- Holds 30 litres of pesticide mix in a drone, drains by itself and lifts out upward.
- Datum: drone's centre, z from the ground, y rearward.
- Beams: inner faces x = ±132. Pads on them, 24 × 110 mm, carry the tank at z = 689, centred x = ±146, y = −32.
- Front stops: sloping faces from (±96, −112) to (±132, −96), z = 588 to 614. Rear stops: y = 74, z = 688 to 714.
- Latches: undersides z = 724, reaching forward to y = 63 at x = ±146.
- Battery tray: y = 78, z = 498 to 617. Battery in it: front y = 80, x = ±115, z = 500 to 820.
- Openings: filler 102.2 mm at (0, −85, 862), leaning 15° forward; outlet 24.2 mm at (0, −40, 196); level switch 24.2 mm at (0, 30, 211), on a 20° slope.
- Room: x ±190, y from −174, z 190 to 950. In it stand the front crossbar, its back at y = −135, z = 242 to 264; on it the radar and altimeter, from x = −99 outward, y to −122, z = 198 to 315; and beside the column the pump on its shelf, from x = −135 outward, y to −40, z = 225 to 278, its ports from x = −129, y to −113.
- 2 g when full; 40 °C, sun. 100 a year.

Rotomoulding makes this closed shape in one piece, and HDPE stands up to the chemicals and can be welded to fittings. The wall is 3 mm.

A column 258 mm wide hangs between the beams with 3 mm free at each side. Above them it widens to a 374 mm head, whose shoulders rest on the pads. Together they hold about 31.6 litres. The column's front corners are cut off to match the sloping stops, and a step at the back, its top at z = 722.5, lies 1.5 mm under the latches.

The floor falls from the rear at 20°, and from both sides, to a small flat at the outlet, so the liquid runs there.

The flat back would bulge toward the battery tray, 8 mm away. Five grooves across it, 16 mm deep and 80 mm apart, stiffen it. I estimate a bow of 3.3 mm when full, warm and at 2 g; that has to be tested.

The part in build123d (millimetres):

```python
"""Tank."""

import math
from functools import cache
from build123d import *

Z_MID, STAGGER = 651, 36
SHEET = 2
FORK_H = 64
BOX_H = FORK_H + STAGGER
FLOOR_TOP = {-1: Z_MID + FORK_H / 2 - BOX_H, 1: Z_MID - FORK_H / 2}  # -1 the nose, 1 the tail
DECK_Z = {end: z + BOX_H for end, z in FLOOR_TOP.items()}
LATCH_LIFT = 3
LATCH_Z = DECK_Z[1] + SHEET + LATCH_LIFT
STEP_GAP = 1.5
TANK_WALL, TANK_R, TANK_SEAT, TANK_W, TANK_Y, TANK_BACK = 3, 9, 689, 258, (-120, 70), 56
BEADS, BEAD_DEEP, BEAD_W, BEAD_R = range(290, 620, 80), 16, (40, 20), (6, 7)  # across the back, so that the full tank keeps clear of tray and battery; widths and radii at mouth and floor
CAP_TILT, CAP_SEAT = 15, (0, -85, 862)
OUTLET_AT = (0, -40, 196)
SUMP_Y, SUMP_SLOPE, LEVEL_ALONG = -12, 20, 45  # the floor's rear slope, and the level switch on it
BOSS_PLUG = 24
NECK_PLUG = 102
UPSIDE_DOWN = Rot(180, 0, 0)
FILLER_AT = Pos(*CAP_SEAT) * Rot(CAP_TILT, 0, 0)
SUMP = Pos(0, SUMP_Y, OUTLET_AT[2]) * Rot(SUMP_SLOPE, 0, 0)
BOSS_AT = [Pos(*OUTLET_AT) * UPSIDE_DOWN, SUMP * Pos(0, LEVEL_ALONG, 0) * UPSIDE_DOWN]


def polygon(points, plane=Plane.XY, radius=0):
    with BuildSketch(plane) as sketch:
        with BuildLine():
            Polyline(*points, close=True)
        make_face()
        if radius:
            fillet(sketch.vertices(), radius)
    face = sketch.sketch.face()
    return face if face.normal_at().dot(plane.z_dir) > 0 else -face


def level(z):
    return Plane.XY.offset(z)


def spot(at, *point):
    return tuple((at * Pos(*point)).position)


def facet(points, inside):
    """The plane through three points, facing away from a point inside the body."""
    a, b, c = map(Vector, points)
    normal = (b - a).cross(c - a).normalized()
    return Plane(a, z_dir=normal if normal.dot(a - Vector(inside)) > 0 else -normal)


def faceted(planes, inset=0, radius=0):
    """The convex body behind the planes and their mirror images, drawn in by inset, with blended edges."""
    solid = Solid.make_box(1400, 1400, 1400, Plane((-700, -700, 0)))
    for plane in planes:
        for side in (1, -1) if abs(plane.z_dir.X) > 1e-6 else (1,):
            origin, normal = (Vector(side * v.X, v.Y, v.Z) for v in (plane.origin, plane.z_dir))
            solid = solid.split(Plane(origin - normal * inset, z_dir=normal), Keep.BOTTOM)
    return solid.fillet(radius, solid.edges()) if radius else solid


def walls(plan, end, z=0, draft=0):
    """The planes that stand on the edges of a symmetric plan and lean in by draft."""
    points = [(0, plan[0][1]), *plan, (0, plan[-1][1])]
    planes = []
    for (x0, y0), (x1, y1) in zip(points, points[1:]):
        out = Vector(y1 - y0, end * (x0 - x1)).normalized()
        planes.append(Plane((x0, end * y0, z), z_dir=out + Vector(0, 0, math.tan(math.radians(draft)))))
    return planes


def beaded(column):
    back, (mouth, floor) = TANK_Y[1], BEAD_W
    flank = [(back + BEAD_DEEP, mouth - floor / 2), (back - BEAD_DEEP, floor / 2)]
    beads = [extrude(polygon([(y, z + u) for y, u in flank] + [(y, z - u) for y, u in flank[::-1]], Plane.YZ, BEAD_R[1]), TANK_W, both=True) for z in BEADS]
    with BuildPart() as piece:
        add(column)
        add(beads, mode=Mode.SUBTRACT)
        fillet(new_edges(column, *beads, combined=piece.part), BEAD_R[0])
    return piece.part


@cache
def tank_form():
    """The column that hangs between the beams, the head that rests on them, and the step under the latches."""
    middle, half, (front, back) = (0, -30, 700), TANK_W / 2, TANK_Y
    bottom = OUTLET_AT[2]
    column = [*walls([(75, front), (half, front + 25), (half, back - 12), (half - 12, back)], 1), level(712), Plane((0, 0, bottom), z_dir=(0, 0, -1)),
              facet([(0, front, 216), (50, front, 216), (0, -68, bottom)], middle), Plane(SUMP * UPSIDE_DOWN),
              facet([(half, 0, 224), (half, 50, 224), (32, 0, bottom)], middle)]
    seat = Plane(FILLER_AT)
    head = [Plane((0, 0, TANK_SEAT), z_dir=(0, 0, -1)), Plane((187, 0, 0), z_dir=(1, 0, 0)), Plane((0, TANK_BACK, 0), z_dir=(0, 1, 0)), seat, level(876),
            *(facet(points, (0, -30, 760)) for points in (
                [(187, 0, 717), (187, 50, 717), (108, 0, 861)], [(0, -172, 700), (0, -172, 800), (112, -160, 800)], [(112, -150, 824), (160, -156, 712), (187, -100, 717)],
                [(58, 0, 876), (58, 50, 876), (110, 0, 861)], [spot(FILLER_AT, 58, 0), spot(FILLER_AT, 58, -60), spot(FILLER_AT, 112, 0, -14)]))]
    step = [Plane((0, 0, TANK_SEAT + 4), z_dir=(0, 0, -1)), level(LATCH_Z - STEP_GAP), Plane((174, 0, 0), z_dir=(1, 0, 0)), Plane((0, back + 3, 0), z_dir=(0, 1, 0)), Plane((0, 0, 0), z_dir=(0, -1, 0))]
    solids = [faceted(planes, radius=radius) for planes, radius in ((column, TANK_R), (head, TANK_R), (step, 6))]
    form = beaded(solids[0]).fuse(*solids[1:]).clean().solid()
    form = form.fillet(4, [edge for edge in form.edges() if abs(edge.center().Z - TANK_SEAT) < 0.01 and abs(edge.center().X) < half + 0.01 and edge.center().Y > front - 0.01 and edge.center().Y < 0])
    return form.fillet(2, [edge for edge in form.edges() if abs(edge.center().Y - TANK_BACK) < 0.01 and LATCH_Z - STEP_GAP - 4 < edge.center().Z < LATCH_Z and abs(edge.center().X) < 174])


@cache
def make_tank():
    outer = tank_form()
    with BuildPart() as tank:
        add(outer)
        add(outer.offset_3d([], -TANK_WALL), mode=Mode.SUBTRACT)
        with Locations(FILLER_AT):
            Cylinder(NECK_PLUG / 2 + 0.1, 4 * TANK_WALL, mode=Mode.SUBTRACT)
        with Locations(*BOSS_AT):
            Cylinder(BOSS_PLUG / 2 + 0.1, 4 * TANK_WALL, mode=Mode.SUBTRACT)
    return tank.part


result = make_tank()
```
